A suspension crank on our tracked robot has two 8 mm steel cheeks with 43 mm between them. Each turns on its own bush at the upper pivot and carries a bogie at the lower one. Left loose, the cheeks would bend separately whenever the track scrubs sideways. Design the piece that makes one stiff fork of them.

It sits between the cheeks, its centre 62 mm up the arm from the lower pivot. The arms are 146 mm long at the rear and 133 mm at the front, and one part should suit both. With the robot standing, they slope down from the upper pivot at 38° and 43°. A cheek is about 42 mm wide there.

Side load at the lower pivot: 1.7 kN, from the robot's weight on one corner and a friction of 0.7.

The crank is powder coated when complete, and works in mud and water. 400 a year.

To make the cheeks act together, the piece must resist bending and twisting over a span of 43 mm. A closed square tube set across the arm does both, and its ends give a weld line all round on each cheek.

I use 30 × 30 × 2 tube in S235, the right steel for welding. On a cheek 42 mm wide it leaves more than 5 mm on each side for the weld.

The cheeks may not share the side load evenly, so I count the whole of it over the longer arm: 1,700 N × 146 mm = 248 N m. Even if the tube took all of that at one end, its section modulus of about 1,800 mm³ would keep the stress near 140 MPa, below the steel's yield of 235 MPa.

Sawn to 43 mm, it also sets the cheeks' distance. The cheeks close both ends, so I drill two 4 mm holes through the wall that faces down the arm, 8.5 mm to each side of its middle: air can escape during welding and curing, and water can drain. On the sloping arm, a single hole in the middle would leave about 8 mm of water in the corner below it; the lower of these two leaves about 1 mm. With a hole near each edge, the piece drains either way up, on the left and the right of the robot. Nothing in it depends on the arm's length, so front and rear share it.

CAD program (CadQuery, mm):

```python
"""Crank web."""

import cadquery as cq

CHEEK_OUT = 21.5
CRANK_WEB = (30, 30, 2, 4)
VENT_HOLE = 4
VENT_OUT = 8.5  # from the middle of the wall to each hole


def tube(width, height, wall, radius):
    bore = (
        cq.Workplane("XY")
        .box(width - 2 * wall, height - 2 * wall, 2 * CHEEK_OUT)
        .edges("|Z")
        .fillet(radius - wall)
    )
    return (
        cq.Workplane("XY")
        .box(width, height, 2 * CHEEK_OUT)
        .edges("|Z")
        .fillet(radius)
        .cut(bore)
    )


def make_crank_web():
    """Makes one fork of two cheeks, so that a side load bears on the bushes as a couple 51 mm wide."""
    vents = (
        cq.Workplane("YZ")
        .pushPoints([(-VENT_OUT, 0), (VENT_OUT, 0)])
        .circle(VENT_HOLE / 2)
        .extrude(CRANK_WEB[0])
    )
    return tube(*CRANK_WEB).cut(vents)  # vent and drain, either way up


result = make_crank_web()
```
